- Wipeable skin for the outer half of a padded camera arm, which an infant or a kneeling adult may bump.
- Datum: the point where the arm's axis bends by 40°. Distances run outward along the outer half.
- Padding: foam tube, 74.4 mm outside, already on the arm, ending at 56.
- Inner half: a like skin of 76 mm diameter. The two meet in the plane that halves the bend, and are sewn together there.
- A camera clamp starts at 68 and must stay free to turn.
- Cleaned with disinfectant wipes.
- Yearly need: 20.

Coated cloth 0.8 mm thick wipes clean and follows the foam. It brings the outside to 76 mm, flush with the skin on the inner half.

The sleeve is cut flat to a pattern and rolled, because the arm is already padded and the cloth must close round it in place. The blank is about 236 mm wide, the girth at mid-thickness. One straight seam closes it, along the outside of the bend.

At the elbow the edge is cut to a 20° mitre, half the bend. The sleeve is therefore about 80 mm long on the outside of the bend and 52 mm on the inside, and the two skins meet edge to edge without a fold.

The far end is square, at 66 mm. It runs 10 mm past the foam, so a wipe along its edge doesn't wet the foam, and it stops 2 mm short of the clamp.

CAD program (build123d, mm):

```python
"""Outer arm sleeve."""

from build123d import *

ARM_BEND = 40
SLEEVE_D = 76
SLEEVE_T = 0.8
SLEEVE_END = 66
SLEEVE_GAP = 0.4
MITRE = Plane.XY.rotated((0, -ARM_BEND / 2, 0))
d = SLEEVE_D
wall = SLEEVE_T
long = SLEEVE_END
seam = SLEEVE_GAP

with BuildPart() as tube:
    with BuildSketch(Plane.XY.offset(-d / 2)):
        Circle(d / 2)
        Circle(d / 2 - wall, mode=Mode.SUBTRACT)
        if seam:
            Rectangle(d, seam, align=(Align.MAX, Align.CENTER), mode=Mode.SUBTRACT)
    extrude(amount=long + d / 2)
    split(bisect_by=MITRE)

result = tube.part
```
